The index finger of a prosthetic hand is bent by a small servo through one pair of gears. This is the gear on the servo.

- It meshes with a sector of a 33-tooth spur wheel, module 1, 20° pressure angle, 5.6 mm wide, with its axis 25.5 mm away.
- The finger moves 90° and the servo can turn 180°. The finger needs at least 0.4 N m at stall; the servo stalls at 0.25 N m.
- Along the shaft, z = 0 is the top of the servo's case. The sector lies from z = 1.4 to 7.0.
- The servo comes with a nylon horn from z = 1.4 to 4.6: a disc of 8.4 mm with four arms, 3.2 mm wide, which are cut short to reach 5 mm from the axis. An M3 screw with a 5.6 mm head goes into the shaft.
- The gears run dry, indoors, in reach of the ear. Number needed: 40 a year.

A centre distance of 25.5 mm at module 1 makes 51 teeth in all, so this gear has 18. The servo then turns 90 × 33/18 = 165°, and the finger gets 0.25 × 33/18 = 0.46 N m before losses.

The gear is as wide as the sector, 5.6 mm. At stall the teeth carry 0.25 / 0.009 = 28 N, about 16 MPa at the root, which sintered PA12 bears. Nylon also runs quietly without grease. The teeth are thinned for 0.2 mm of backlash in the pair, so that printing errors don't jam them.

The horn sinks into a cross-shaped pocket, 3.2 mm deep and 0.1 mm larger all round. Its arms carry the torque, so the screw only holds the gear on. A 2.4 mm floor with a 3.4 mm hole remains under the screw's head.

The model, in build123d:

```python
"""Index pinion."""

import math
from build123d import *

ADD = Mode.ADD
CUT = Mode.SUBTRACT
SEAT = 0.1
BIG_HORN_Z = (1.4, 4.6)
BIG_HORN_D = 8.4
BIG_HORN_L = 5
MODULE = 1
PINION_TEETH = 18
BACKLASH = 0.2
GEAR_W = 5.6


def polar(r, angle, about=(0, 0)):
    return about[0] + r * math.cos(math.radians(angle)), about[1] + r * math.sin(math.radians(angle))


def heading(a, b):
    return math.degrees(math.atan2(b[1] - a[1], b[0] - a[0]))


def outline(*corners):
    """A face whose edge runs anticlockwise through points (x, y) and round circles (x, y, r)."""
    discs = [(c[:2], c[2] if len(c) > 2 else 0) for c in corners]
    pairs = list(zip(discs, discs[1:] + discs[:1]))
    normals = [heading(a, b) - math.degrees(math.acos((r - s) / math.dist(a, b))) for (a, r), (b, s) in pairs]
    edges = []
    for k, ((a, r), (b, s)) in enumerate(pairs):
        before, after = normals[k - 1], normals[k]
        if r:
            edges.append(Edge.make_three_point_arc(polar(r, before, a), polar(r, before + (after - before) % 360 / 2, a), polar(r, after, a)))
        edges.append(Edge.make_line(polar(r, after, a), polar(s, after, b)))
    return Face(Wire(edges))


def disc(centre, r):
    return Pos(*centre) * Face(Wire.make_circle(r))


def panel(x0, x1, y0, y1, r):
    return outline((x0 + r, y0 + r, r), (x1 - r, y0 + r, r), (x1 - r, y1 - r, r), (x0 + r, y1 - r, r))


def curved(*runs):
    """A face bounded by a spline through each run of points, and straight lines from run to run."""
    edges = []
    for run, following in zip(runs, runs[1:] + runs[:1]):
        if len(run) > 1:
            edges.append(Edge.make_spline([Vector(*p) for p in run]))
        if run[-1] != following[0]:
            edges.append(Edge.make_line(run[-1], following[0]))
    return Face(Wire(edges))


def upright(face, z0, z1, mode=ADD):
    """Extrudes a sketch of (x, y)."""
    extrude(Pos(0, 0, z0) * face, z1 - z0, (0, 0, 1), mode=mode)


def boss(d, z0, z1, at=Location(), mode=ADD, top=None):
    """A cylinder along the z of a place; a cone if its top has another diameter."""
    with Locations(at * Pos(0, 0, (z0 + z1) / 2)):
        if top is None:
            Cylinder(d / 2, z1 - z0, mode=mode)
        else:
            Cone(d / 2, top / 2, z1 - z0, mode=mode)


def toothed(count, angles, hub=()):
    """Involute teeth of a 20 degree spur gear at these angles; a sector closes over the points of hub."""
    pitch_r = MODULE * count / 2
    base_r, root_r, tip_r = pitch_r * math.cos(math.radians(20)), pitch_r - 1.25 * MODULE, pitch_r + MODULE

    def half(r):
        involute = [math.tan(a) - a for a in (math.radians(20), math.acos(min(base_r / r, 1)))]
        return math.degrees((math.pi * MODULE - BACKLASH) / (4 * pitch_r) + involute[0] - involute[1])
    flank, runs = [base_r + (tip_r - base_r) * k / 4 for k in range(5)], []
    for a in angles:
        runs += [[polar(root_r, a - half(base_r) - 1)], [polar(r, a - half(r)) for r in flank],
                 [polar(r, a + half(r)) for r in flank[::-1]], [polar(root_r, a + half(base_r) + 1)]]
    return curved(*runs, *([p] for p in hub))


def big_horn_outline(grow=0):
    long, wide = BIG_HORN_L + grow, 1.6 + grow
    return disc((0, 0), BIG_HORN_D / 2 + grow) + panel(-long, long, -wide, wide, 0.2) + panel(-wide, wide, -long, long, 0.2)


with BuildPart() as pinion:
    upright(toothed(PINION_TEETH, [(k + 0.5) * 360 / PINION_TEETH for k in range(PINION_TEETH)]), BIG_HORN_Z[0], BIG_HORN_Z[0] + GEAR_W)
    upright(big_horn_outline(SEAT), *BIG_HORN_Z, CUT)
    boss(3.4, 0, 10, mode=CUT)

result = pinion.part
```
